The gearbox frame of an 18 g flapping toy bird holds the motor, three steel pins and the spine, and sits between two foam body halves.

Datum: wing axis at the front spars; x left, y aft, z up, in mm.

- Wing pin on x 0, z 0, head at y -2.4. Crank pin on z -14.5, head at y 1.6. Each is 1.6 x 11, then 1.2 x 2.2.
- Cluster pin on z -23.05, head at y 1.0: 1.0 x 7.5, then 0.7 x 1.5. The thin tips of all three pins are knurled.
- Rocker and crank hubs end at y 5.9, the cluster gear at y 5.4.
- Motor, 7 mm round, on x 5.21, z -17.66, face at y 7. Its 3.2 mm pinion reaches back to y 6.6.
- Spine, 1.2 mm rod, on z -14.5 from y 16.
- Keel starts at y 12.6, on x 0, between z -1.2 and -7.
- Foam may be cut out to x ±13.
- Load: a crash twists the wing pin about z with 120 N mm.
- 200,000 a year.

Gear centres matter most, so one moulding carries every seat. ABS shrinks little and evenly, and takes glue for the motor, spine and foam. All seats run along y, so the mould opens without slides.

The base is a 1 mm plate at y 6 to 7, with an ear on each side that locks into the foam. A post carries the wing pin. Between post and crank runs a rib of 2.4 x 5.5 mm. With the plate behind it, 120 N mm gives about 120 / (0.26 × 6.5 × 2.4²) = 12 MPa.

The pin seats are stepped, so each pin stops on its shoulder. A small pad reaches forward to y 5.5, and the cluster gear runs against it with 0.1 mm of play.

The motor sits in a 6 mm long sleeve, bored 7.03 mm for glue. It is straight for the first 1 mm and then opens by 0.6° a side for release. The motor's face rests on a lip round the pinion's hole. The spine has a socket 7 mm deep.

The model, in CadQuery:

```python
"""Frame."""

import cadquery as cq
from math import cos, radians, sin, tan

AFT = (0, 1, 0)
GRIP, GLUE = 0.015, 0.05  # interference on the pins' plain shanks, gap of glued fits
PLAY = 0.1  # end play of wheels, rockers and rods
DRAFT = 1
SEAT_DRAFT = 0.6
LEAD_IN, PIN_LEAD_IN, ROOT_R = 0.3, 0.15, 0.3  # chamfers of seats and of pin holes, fillets of moulded pieces
SPINE_D, SPINE_Y = 1.2, (16, 130)
MODULE = 0.3
MOTOR_TEETH, WHEEL_TEETH, PINION_TEETH, CRANK_TEETH = 8, 42, 9, 48
CRANK_Z, MOTOR_BEARING = -14.5, 46  # the motor's direction from the cluster gear
CLUSTER_Z = CRANK_Z - MODULE * (PINION_TEETH + CRANK_TEETH) / 2
MOTOR_X = MODULE * (MOTOR_TEETH + WHEEL_TEETH) / 2 * cos(radians(MOTOR_BEARING))
MOTOR_Z = CLUSTER_Z + MODULE * (MOTOR_TEETH + WHEEL_TEETH) / 2 * sin(radians(MOTOR_BEARING))
WHEEL_Y = (4.2, 5.4)
CLUSTER_FRONT_Y = 1.1
CRANK_HUB_Y = 1.7
MOTOR_D = 7
PLATE_Y, PLATE_T, PLATE_R = 6, 1, 0.8
EAR_X, EAR_Z = 11.8, (-12.5, -17.5)
PLATE_HALF = [(1.8, 0), (1.8, -6.5), (8, EAR_Z[0]), (EAR_X, EAR_Z[0]), (EAR_X, EAR_Z[1]), (9.6, EAR_Z[1]), (8.2, -21.1), (1.5, -25.5)]
MOTOR_Y = PLATE_Y + PLATE_T
POST_D, SPINE_BOSS_D, BOSS_D, BOSS_END_Y = 3.6, 3.6, 3, 10.2
CLUSTER_PAD_D, CLUSTER_PAD_Y = 2.2, WHEEL_Y[1] + PLAY  # the cluster gear runs against it, with its gate 0.6 off the plate
FRAME_RIB, NECK_RIB = (1.2, 1.8), (2.4, 5.5)  # width, height; the neck bears the 120 N mm at which two spars break, at 12 MPa
SPINE_SOCKET_L, LIGHTENING_X, LIGHTENING_D = 7, -5.2, 5.4
SLEEVE_D, SLEEVE_L, MOTOR_SEAT_D, MOTOR_GRIP, MOTOR_LIP = 9.2, 6, MOTOR_D + 0.03, 1, 1.2  # a glued slip fit, straight over MOTOR_GRIP, then opening by SEAT_DRAFT
TIP_ROOM = 0.4
AXLE_PIN = dict(d=1.6, length=11, tip_d=1.2, tip_l=2.2)  # of crank and rockers: the rods push 3 N each in flight, 100 MPa, and 8 N on one at a stall
CLUSTER_PIN = dict(d=1, length=7.5, tip_d=0.7, tip_l=1.5)
FRONT_HUB_Y = (-2.3, 1.3)
WING_AXLE_Y, CRANK_AXLE_Y, CLUSTER_PIN_Y = FRONT_HUB_Y[0] - PLAY, CRANK_HUB_Y - PLAY, CLUSTER_FRONT_Y - PLAY  # under the heads


def boss_place(x, y, z):
    """For a round feature that runs aft from there."""
    return cq.Workplane("ZX", origin=(x, y, z))


def cone(x, y, z, r1, r2, length):
    """A cone that runs aft from there."""
    return cq.Solid.makeCone(r1, r2, length, cq.Vector(x, y, z), cq.Vector(*AFT))


def rims(part, d, y=None):
    """The round edges of that diameter, or only those at that station."""
    return [e for e in part.edges("%CIRCLE").vals() if abs(2 * e.radius() - d) < 0.005 and (y is None or abs(e.arcCenter().y - y) < 0.005)]


def boss(x, z, d, length):
    """A drafted boss with a fillet at its root, on a foot that sinks into the plate."""
    part = (
        boss_place(x, MOTOR_Y, z)
        .circle(d / 2 + ROOT_R + PLAY)
        .extrude(-PLATE_T / 2)
        .union(cone(x, MOTOR_Y, z, d / 2, d / 2 - length * tan(radians(SEAT_DRAFT)), length))
    )
    return part.newObject(rims(part, d)).fillet(ROOT_R)


def pin_seat(pin, y, z):
    """The stepped seat of a pin on the centre line, whose head lies at y. At the tip only the knurl bites."""
    shank = boss_place(0, y, z).circle((pin["d"] - GRIP) / 2).extrude(pin["length"])
    tip = boss_place(0, y, z).circle(pin["tip_d"] / 2).extrude(pin["length"] + pin["tip_l"] + TIP_ROOM)
    return shank.union(tip)


POST_END_Y = MOTOR_Y + NECK_RIB[1]
FRAME_PINS = [(AXLE_PIN, WING_AXLE_Y, 0), (AXLE_PIN, CRANK_AXLE_Y, CRANK_Z), (CLUSTER_PIN, CLUSTER_PIN_Y, CLUSTER_Z)]

post_l, slope = POST_END_Y - MOTOR_Y, tan(radians(SEAT_DRAFT))
bosses = [(0, CRANK_Z, SPINE_BOSS_D, SPINE_Y[0] + SPINE_SOCKET_L), (0, CLUSTER_Z, BOSS_D, BOSS_END_Y), (MOTOR_X, MOTOR_Z, SLEEVE_D, MOTOR_Y + SLEEVE_L)]

# the plate, rounded at the top about the pivot post
frame = (
    cq.Workplane("XZ", origin=(0, PLATE_Y, 0))
    .polyline([(-x, z) for x, z in PLATE_HALF] + PLATE_HALF[::-1])
    .threePointArc((0, POST_D / 2), (-POST_D / 2, 0))
    .close()
    .extrude(-PLATE_T)
    .edges("|Y")
    .edges("not >Z")
    .fillet(PLATE_R)
    .union(boss_place(MOTOR_X, PLATE_Y, MOTOR_Z).circle(SLEEVE_D / 2 + ROOT_R + 2 * PLAY).extrude(PLATE_T))
    .cut(boss_place(LIGHTENING_X, PLATE_Y, MOTOR_Z).circle(LIGHTENING_D / 2).extrude(PLATE_T))
)

# ribs tie the pivot post to the spine's socket, the cluster's boss and the motor's sleeve
for top, foot, (width, height) in ((0, CRANK_Z, NECK_RIB), (CRANK_Z - AXLE_PIN["d"] / 2, CLUSTER_Z, FRAME_RIB)):
    frame = frame.union(boss_place(0, MOTOR_Y, (top + foot) / 2).rect(top - foot, width).extrude(height, taper=DRAFT))
frame = (
    frame.edges("|Z")
    .filter(lambda e: abs(e.Center().y - MOTOR_Y) < 0.01 and abs(e.Center().x) < NECK_RIB[0] / 2 + PLAY)
    .fillet(ROOT_R)
)

frame = frame.union(cone(0, MOTOR_Y, 0, POST_D / 2, POST_D / 2 - post_l * slope, post_l))
for x, z, d, end in bosses:
    frame = frame.union(boss(x, z, d, end - MOTOR_Y))
frame = frame.union(cone(0, CLUSTER_PAD_Y, CLUSTER_Z, CLUSTER_PAD_D / 2, CLUSTER_PAD_D / 2 + ROOT_R, PLATE_Y - CLUSTER_PAD_Y))

# seats of pins, spine and motor
for seat in FRAME_PINS:
    frame = frame.cut(pin_seat(*seat))
mouth = MOTOR_SEAT_D + 2 * (SLEEVE_L - MOTOR_GRIP) * slope
frame = (
    frame.cut(cone(0, SPINE_Y[0], CRANK_Z, (SPINE_D + GLUE) / 2, (SPINE_D + GLUE) / 2 + SPINE_SOCKET_L * slope, SPINE_SOCKET_L))
    .cut(boss_place(MOTOR_X, PLATE_Y, MOTOR_Z).circle(MOTOR_D / 2 - MOTOR_LIP).extrude(PLATE_T))
    .cut(boss_place(MOTOR_X, MOTOR_Y, MOTOR_Z).circle(MOTOR_SEAT_D / 2).extrude(SLEEVE_L))
    .cut(cone(MOTOR_X, MOTOR_Y + MOTOR_GRIP, MOTOR_Z, MOTOR_SEAT_D / 2, mouth / 2, SLEEVE_L - MOTOR_GRIP))
)
frame = frame.newObject(rims(frame, mouth)).chamfer(LEAD_IN)
pin_rims = rims(frame, AXLE_PIN["d"] - GRIP, PLATE_Y) + rims(frame, CLUSTER_PIN["d"] - GRIP, CLUSTER_PAD_Y)
frame = frame.newObject(pin_rims).chamfer(PIN_LEAD_IN)

result = frame
```
